Needed: the hinge pin for a pressure cooker's lifting handle, two per cooker, 200,000 a year.

Distances run outward from the lid's centre along the pin's axis. The housing carries the pin in 4.2 mm wide saddles, open below, from 34.7 to 49 mm. The handle turns on it from 49.6 to 64 mm, in a bore that starts at 4.2 mm. A housing rib with a half-round 4.2 mm cradle, open above, has its inner face at 29.3 mm. A button fitted later has a ring whose outside is at 26.8 mm.

The pin goes in by hand from the round well inside the rib, and must come out again for service once the button is off. The button's post, 5.5 mm across flats, then still stands in the middle of the well, and ends about 8.6 mm above the pin's axis. When a user heaves on the locked handle, each pin carries about 375 N across it, centred near 57.5 mm. It works in steam.

Taken as a cantilever from the housing's edge, the pin sees 375 N × 8.5 mm = 3.2 N·m. On a 4 mm pin that is 3200 / 6.3 = about 510 MPa, which would bend annealed 304. It is therefore 420 stainless, cold headed and then hardened.

The shank is 35.5 mm long and reaches the end of the handle's bore. With 0.2 mm of play it slides in with a finger, and a 1 mm long chamfered tip finds the handle's bore.

No clip is needed. A 6 mm head, 1.3 mm thick, cannot pass the rib on one side, and the button's ring blocks it on the other. Between them it floats by about 1.2 mm, which does no harm to the hinge. Take the button off and the pin slides back into the well. Once its tip has left the handle, the head tips up and passes over the post, while the tip dips in the open saddles.

The model, in CadQuery:

```python
"""Pivot pin. Slid in from the well with a finger; the button's inner ring keeps it in.

Z = 0 is the underside of the head, drawn 28.5 mm out from the lid's centre; +Z runs outward.
"""

import cadquery as cq

PIVOT_D = 4
PIVOT_L = 35.5
PIVOT_HEAD_T = 1.3

PIVOT_LINE = [
    (0, -PIVOT_HEAD_T),
    (3, -PIVOT_HEAD_T),
    (3, 0),
    (PIVOT_D / 2, 0),
    (PIVOT_D / 2, PIVOT_L - 1),
    (PIVOT_D / 2 - 0.5, PIVOT_L),
    (0, PIVOT_L),
]

pin = cq.Workplane("XZ").polyline(PIVOT_LINE).close().revolve(360, (0, 0), (0, 1))

result = pin
```
